We need a stop that ends a row robot's travel at its parking place. It sits on the outer side of a rail. Heights count from the glass, distances outward from the rail's side.

- Rail: side face from +1.5 to -33.5 mm, wall 2 mm. Two 5.5 mm holes, one above the other at -16 and -26 mm, take M5 x 14 screws from inside the rail.
- Roller: rubber, 44 mm across, upright axis 22 mm out. It runs between -10.5 and -27.5 mm and meets the stop squarely.
- Sensor: its face passes 22 mm out at -8 mm and must see metal within 6 mm, any metal. At rest it stands 16 mm behind the face that the roller hits.
- Room: another unit begins 50 mm behind that face.

One drive pushes with up to 135 N. It stands outdoors in dust and sun. Two per robot, 400 a year.

The stop has to catch a roller 22 mm out from its seat and also serve as the sensor's target. A plain block does both, so I saw it from 6061 bar and only tap it; then it is tumbled and anodised.

It is 32 mm deep, which carries the contact face 10 mm past the roller's axis. Along the travel it is 22 mm, so the sensor, 16 mm behind the front face, still stands over metal. The top lies at -10.5 mm, 2.5 mm under the sensor's face and level with the top of the roller's band. The block is 25 mm high and covers the rest of that band.

The push gives 135 x 22 = 3.0 N m about the seat. With 11 mm from the screws to the block's edge, the two screws share 270 N. Their M5 threads are 13 mm deep, for the 12 mm of screw that comes through the rail's wall.

The part in OpenSCAD (millimetres):

```openscad
// End stop. Bolted to the side of a rail, which is its x = 0; its z counts from the glass.

$fn = 96;

SENSOR_Z = -8;
STOP = [32, 22, 25];
STOP_TOP = SENSOR_Z - 2.5;
STOP_SCREW_Z = [-16, -26];
STOP_THREAD = 13;
PITCH = 0.8;  // M5
eps = 0.01;

// A tapped blind hole from z = 0 downward, ending in its drill's point.
module blind(d, depth) {
    r = (d - PITCH) / 2;
    full = depth + 2 * PITCH;
    rotate_extrude()
        polygon([
            [0, eps], [d / 2, eps], [d / 2, -depth], [r, -depth],
            [r, -full], [0, -full - r * tan(20)]
        ]);
}

difference() {
    translate([0, -STOP[1] / 2, STOP_TOP - STOP[2]])
        cube(STOP);
    for (z = STOP_SCREW_Z)
        translate([0, 0, z])
            rotate([0, -90, 0])
                blind(5, STOP_THREAD);
}
```
